A tubular boom ends under the fin of an unmanned aircraft. Something has to close it and carry the fin's lines on below the rudder. Measure aft from the rudder's hinge line and up from the boom's axis.

- Boom: 46 mm bore, ending 5 mm ahead of the hinge line.
- Sleeve round the boom: 56 mm outside, ending 1 mm ahead.
- Rudder above: lower edge 81.4 mm up, trailing edge 105 mm aft, 32 mm thick near its front; it swings ±25° and must not be touched.
- Load: about 11 N of side wind at 55 m/s.
- Weather: sun, rain and dust.
- Quantity: 60 a year, two for each aircraft.
- Nothing behind it limits its length up to 130 mm.

With 11 N on it, this piece is about shape. It joins a round tube to a thin upright edge, which would need a split mould; at 60 a year I print it in PA12 powder instead.

A 45.7 mm spigot reaches 15 mm into the boom, with 0.15 mm all round for glue. Outside, the body starts at 56 mm across, flush with the sleeve, and tapers to 6 mm at 105 mm aft, level with the rudder's trailing edge. It is hollow from the front to a point 60 mm aft, which saves weight far behind the wing.

On top stands a wedge, 28 mm thick in front and 2 mm at the back. It ends 79.4 mm above the axis, so the rudder swings over it with 2 mm to spare. A lower web joins the wedge to the thin end of the cone.

CAD program (build123d, mm):

```python
"""Tail cone. Closes the boom, and carries the fin's trailing edge below the rudder."""

from build123d import *

Y = Vector(0, 1, 0)
SEAM = 1
DIHEDRAL = 2
WING = Pos(0, 1265, 71) * Rot(0, -DIHEDRAL, 0)
BOOM_X = 475
BOOM_Z = -49
BOOM_Y = 165
BOOM_L = 1155
FIN_X, _, FIN_FOOT = (WING * Pos(BOOM_X, 0, BOOM_Z)).position
TAIL_HINGE = 2590
FIN_HALF = 16
RUDDER_Z, RUDDER_L = 296, 352
FLAP_CHORD = 105


def spot(frame, *point):
    return (frame * Pos(*point)).position


BOOM_START = spot(WING, 0, BOOM_Y, 0).Y

with BuildPart() as p:
    with BuildSketch():
        with BuildLine():
            end = BOOM_START + BOOM_L - TAIL_HINGE
            cone = Spline((28, -SEAM + 0.1), (21, 55), (3, FLAP_CHORD), tangents=[Y, (-0.5, 0.87)])
            Polyline(cone @ 1, (0, FLAP_CHORD), (0, 60), (20, 20), (20, end - 15), (22.85, end - 15), (22.85, -SEAM + 0.1), cone @ 0)
        make_face()
    revolve(axis=Axis.Y)
    with BuildSketch(Plane.XY.offset(24)):
        Polygon((FIN_HALF - 2, -SEAM + 0.1), (1, FLAP_CHORD - 1), (-1, FLAP_CHORD - 1), (2 - FIN_HALF, -SEAM + 0.1), align=None)
    extrude(amount=RUDDER_Z - RUDDER_L / 2 - 2 - FIN_FOOT - 24)
    with BuildSketch():
        Polygon((8, 50), (1, FLAP_CHORD - 1), (-1, FLAP_CHORD - 1), (-8, 50), (0, 30), align=None)
    extrude(amount=25)

result = p.part
```
